Two work lamps light the ground for a farm drone at night, one on each front leg. Design what holds a lamp to its leg.

The leg is a round aluminium tube, 28 mm outside with a 2 mm wall, and it may not be drilled. The lamp weighs 130 g. It has one flat lug, 8 mm thick, with a 5.3 mm hole. The lug's corners reach 9 mm from the hole's centre on the side toward the leg, and the lamp's own centre is 29 mm from the hole on the other side. The pilot frees the lamp's tilt about that hole and its height on the leg together, with simple hand tools.

Reckon with shaking at 10 g, rain and fertiliser. 4,000 a year.

Height and tilt have to come free together, so a single M5 bolt does both jobs. It draws a slit ring shut round the leg and presses the lamp's lug against the outside of an ear.

Ring and ears have one section throughout, so I extrude the profile in 6061, cut it to 40 mm and drill it. A slit profile would close or spread in extrusion. It is therefore extruded with a thin bridge across the ears' ends, which is milled off afterwards.

The ring and each ear are 7 mm thick, with a 2 mm slit. The bolt sits 30 mm from the leg's axis. Beside the lug the ring's surface is then 10.6 mm from the bolt, so the lug's 9 mm corners clear it as the lamp tilts. Ears, slit and lug take 24 mm of the bolt and the lock nut some 6 mm, so it is 35 mm long.

At 10 g the lamp pulls with 13 N about 59 mm from the leg's axis, or 0.8 N m. That needs some 55 N of friction on the tube, which an M5 bolt gives easily. The 40 mm length spreads its grip over the thin tube.

The thickness comes from an M5 bolt's full torque. The usual 5 N m pulls with about 5 kN, and 10 mm out from the ring that would put some 600 MPa into a 3.5 mm ear, while 6061-T6 yields at about 240. Such an ear allows only 1.5 N m, plus the drag of the lock nut, and a pilot with a plain hex key can't gauge that. At 7 mm the full 5 kN puts some 160 MPa into the ear and 190 MPa into the ring, and the pilot can tighten the bolt as usual.

That also holds the tilt: 13 N at 29 mm from the bolt is 0.4 N m, and friction between lug and ear (0.15, at a radius of about 4 mm) gives 3 N m.

The part in CadQuery (millimetres):

```python
"""Lamp clamp."""

import cadquery as cq

LEG_D = 28
LAMP_BOLT = 30

CLAMP_SLIT, CLAMP_EAR, CLAMP_TIP = 2, 8, 6  # ring and ears are 7 thick, to bear the bolt's full torque


def tube_clamp(sizes):
    """A slit ring. One bolt draws it shut and clamps a lug to the outside of an ear. It is extruded closed, and the bridge is milled off."""
    d, bolt, length = sizes
    reach = bolt + CLAMP_TIP
    ears = cq.Workplane("XY").center(0, -reach / 2).rect(2 * CLAMP_EAR, reach).extrude(length / 2, both=True)
    bore = cq.Workplane("XY").circle(d / 2).extrude(length / 2, both=True)
    slit = cq.Workplane("XY").center(0, -(reach + 0.5) / 2).rect(CLAMP_SLIT, reach + 0.5).extrude(length / 2, both=True)
    bolt_hole = cq.Workplane("YZ", origin=(0, -bolt, 0)).circle(5.3 / 2).extrude(CLAMP_EAR + 1, both=True)
    return (
        cq.Workplane("XY")
        .circle((d + 14) / 2)
        .extrude(length / 2, both=True)
        .union(ears)
        .cut(bore)
        .cut(slit)
        .cut(bolt_hole)
    )


LAMP_CLAMP = (LEG_D, LAMP_BOLT, 40)

result = tube_clamp(LAMP_CLAMP)
```
